A sprung plate on a forklift's carriage feels when the pallet touches. Two of these pins guide it. Distances run backward from the carriage's front face.

- The plate rests 25 mm in front of that face and is pushed back flat against it. It is 6 mm thick, and an M6 × 16 countersunk screw joins it to each pin.
- Plastic bushes with a 12 mm bore sit at 0 to 8 mm and at 92 to 100 mm.
- A coil spring, 18 mm outside, pushes the pin forward with up to 35 N. It stands on a wall whose front is at 85 mm.
- The pin must stop its own forward travel against the back of the first wall, at 8 mm.
- A proximity switch looks at a point 118 mm back. The pin's tail must reach it after 3 mm of travel.
- Once the plate lies flat, the carriage takes the push.
- 600 a year.

The pin only guides, since the carriage takes the pallet's push, so a plain turned C45 pin is enough. It is 11.9 mm across, with 0.1 mm of play in the bushes, and blackened.

The length follows from the switch. At rest the tail must stand 3 mm short of 118, at 115, and the plate is 25 mm in front, so the pin is 140 mm long. It spans both bushes through the whole travel.

A groove 33 mm from the front end takes a 9 mm retaining clip. At rest the clip lies against the back of the first wall and ends the forward travel. It also seats the spring through a washer, so no collar has to be turned from thicker bar. The front end has an M6 thread in a 15 mm hole, of which the screw uses 10.

The part in FreeCAD (millimetres):

```python
"""Heel pin, along z from its front end, which at rest stands 25 in front of the carriage's front face. Only guides the plate. Groove for a DIN 6799 clip 9, which seats the spring inside the carriage."""

import FreeCAD as App
import Part
from FreeCAD import Vector

LEAD = 0.5  # lead-in chamfers
FORK_FACE = -160
FACE_T = 8
HEEL_TRAVEL = 25
HEEL_PIN_D = 12
HEEL_SWITCH_X = -42
HEEL_TRIP = 3


def turned(*profile):
    """A revolve about z of the corners (diameter, z)."""
    points = [Vector(d / 2, 0, z) for d, z in profile]
    face = Part.Face(Part.makePolygon(points + points[:1]))
    return face.revolve(Vector(0, 0, 0), Vector(0, 0, 1), 360)


HEEL_GRIP = HEEL_TRAVEL + FACE_T
HEEL_CLIP = (9, 18.5, 1.1)

d, (groove, _, t), end = HEEL_PIN_D - 0.1, HEEL_CLIP, HEEL_SWITCH_X - HEEL_TRIP - FORK_FACE + HEEL_TRAVEL
p = turned((6, 0), (d, 0), (d, HEEL_GRIP), (groove, HEEL_GRIP), (groove, HEEL_GRIP + t + 0.05), (d, HEEL_GRIP + t + 0.05), (d, end - LEAD), (d - 1, end), (0, end), (0, 15), (6, 15))

result = p
Part.show(result)
```
